A 12 mm servo motor needs its pinion. With z 0 at the motor's front face, the Ø1.0 shaft ends at z 2.1 and is knurled from z 0.9 up. The motor's nose ends at z 0.7 and there is a roof at z 2.4.

It drives a hardened steel wheel of 33 teeth, module 0.3, 20°, profile shift −0.4, at 6.17 centre distance. That wheel lies between z 1.0 and 2.0, and the reduction is 4.125:1. The motor is fitted with its pinion already on, through a Ø4.04 hole.

Stall torque is 1.8 mN·m, free speed 15,000 rpm, with constant reversing in grease. Volume: 200,000 a year.

The reduction fixes eight teeth. At a pitch radius of 1.2 the stall force is only 1.5 N, so free-cutting brass is strong enough. Brass bar is hobbed as a long rod, and each pinion is then drilled and parted from it. That is quicker than cutting teeth on single blanks this small.

- The teeth are shifted out by 0.4 module, which thickens their roots and matches the wheel. Their addendum is cut to 0.9 module, which leaves a land on the tips.
- The tip diameter is 3.18, so the pinion passes the Ø4.04 hole.
- At 1.2 long it covers the knurl and overlaps the wheel by 0.1 on each side.
- The bore is left as drilled, Ø0.95, for the knurl to bite into. There is 0.47 of brass between bore and tooth root. A 0.2 chamfer starts it on the shaft.

The model, in build123d:

```python
"""Motor pinion. Its lower end, with the chamfer, is at z = 0 here: 0.9 above the motor's front face."""

import math
from typing import NamedTuple
from build123d import *

BORE_LEAD_IN = 0.2


class Stage(NamedTuple):
    module: float
    pinion: int
    wheel: int
    z: float  # underside of the wheel, from the underside of the servo's case; not used here
    face: float  # width of the wheel
    addendum: float  # of the pinion in modules, topped for a tip land
    thinning: float  # of the wheel's teeth in modules: most where the output feels it least

    @property
    def ratio(self):
        return self.wheel / self.pinion

    @property
    def centres(self):
        return self.module * (self.pinion + self.wheel) / 2 + CENTRE_PLAY

    @property
    def top(self):
        return self.z + self.face

    @property
    def wheel_r(self):
        return self.module * (self.wheel / 2 + ADDENDUM - SHIFT)


PRESSURE_ANGLE, SHIFT, ADDENDUM, DEDENDUM, THINNING = 20.0, 0.4, 1.0, 1.25, 0.03  # in modules, THINNING of the pinions
CENTRE_PLAY = 0.02
STAGE_1 = Stage(0.3, 8, 33, 18.0, 1.0, 0.9, 0.12)  # motor to gear 1
PINION_L, PINION_BORE_D = 1.2, 0.95  # as drilled, for the shaft's knurl


def polar(r, degrees):
    return r * math.cos(math.radians(degrees)), r * math.sin(math.radians(degrees))


def involute_teeth(module, teeth, shift, addendum, thinning, aim):
    """A spur gear's outline, with a tooth pointing at aim."""
    alpha, step = math.radians(PRESSURE_ANGLE), 360 / teeth
    pitch_r = module * teeth / 2
    base_r, tip_r, root_r = pitch_r * math.cos(alpha), pitch_r + module * (addendum + shift), pitch_r - module * (DEDENDUM - shift)
    foot_r = root_r + 0.15 * module
    start_r = max(base_r, foot_r)

    def half(r):
        roll = math.acos(min(base_r / r, 1))
        return math.degrees((math.pi / 2 + 2 * shift * math.tan(alpha) - thinning) / teeth + math.tan(alpha) - alpha - math.tan(roll) + roll)

    flank = (start_r, start_r + 0.45 * (tip_r - start_r), tip_r)
    with BuildSketch() as outline:
        with BuildLine():
            for middle in (aim + k * step for k in range(teeth)):
                for side in (-1, 1):
                    ThreePointArc([polar(r, middle + side * half(r)) for r in flank])
                    if start_r > foot_r:
                        Line(polar(foot_r, middle + side * half(start_r)), polar(start_r, middle + side * half(start_r)))
                CenterArc((0, 0), tip_r, middle - half(tip_r), 2 * half(tip_r))
                ThreePointArc(polar(foot_r, middle + half(start_r)), polar(root_r, middle + step / 2), polar(foot_r, middle + step - half(start_r)))
        make_face()
    return outline.sketch


def pinion_outline(stage, toward):
    return involute_teeth(stage.module, stage.pinion, SHIFT, stage.addendum, THINNING, toward)


def bore_lead_in(x, y, z, diameter, size, way):
    """The cone that chamfers a bore's mouth at z; the bore runs on from there up (way 1) or down (-1)."""
    return Solid.make_cone(diameter / 2 + size, diameter / 2, size, Plane((x, y, z), z_dir=(0, 0, way)))


with BuildPart() as pinion:
    with BuildSketch():
        add(pinion_outline(STAGE_1, 0))
        Circle(PINION_BORE_D / 2, mode=Mode.SUBTRACT)
    extrude(amount=PINION_L)
    add(bore_lead_in(0, 0, 0, PINION_BORE_D, BORE_LEAD_IN, 1), mode=Mode.SUBTRACT)

result = pinion.part
```
